Six uprights of a crate feeding machine's frame each end in a 60 mm square tube with a 3 mm wall, and this part joins each to a bought levelling foot. The foot's M16 stem can't stand under the tube. Its axis lies 55 mm from the tube's axis, along the base rail, where the rail above has a hole for it. The stem is turned in this part to level the machine, and a lock nut then clamps it from below. The machine weighs 480 kg and holds ten crates of 15 kg. When it rocks on three feet, the one that stands alone on its side carries half of this, 3.1 kN. The tube is washed and powder coated after welding and must drain. The machines need 108 a year.

The foot's offset makes this a short cantilever: 55 − 30 = 25 mm from the tube's face to the stem.

At 3.1 kN the moment is 78 N m. A 10 mm plate, 60 mm wide at the tube's face, sees about 78 MPa, a third of S235's yield strength. The same thickness gives the M16 stem five turns of thread, and the lock nut takes out the play.

The plate is laser cut from S235 and tapped. It covers the tube's end, keeps its full width for 5 mm beyond the tube, then tapers to 36 mm at the tip, which leaves 14 mm of steel beyond the thread. A 10 mm hole on the tube's axis drains and vents the post.

CAD program (CadQuery, mm):

```python
"""Sole plate."""

import cadquery as cq

TUBE = 60
TUBE_CORNER = 4
SOLE_T = 10
STEM_OFFSET = 55
STEM_D = 16

half = TUBE / 2
sole = (
    cq.Workplane("XY")
    .polyline([(-half, -half), (half + 5, -half), (STEM_OFFSET + 22, -18), (STEM_OFFSET + 22, 18), (half + 5, half), (-half, half)])
    .close()
    .extrude(SOLE_T / 2, both=True)
    .edges("|Z")
    .fillet(TUBE_CORNER)
)
sole = sole.faces(">Z").workplane(origin=(0, 0, 0)).pushPoints([(STEM_OFFSET, 0)]).hole(STEM_D)
sole = sole.faces(">Z").workplane(origin=(0, 0, 0)).pushPoints([(0, 0)]).hole(10)  # drains and vents the post

result = sole
```
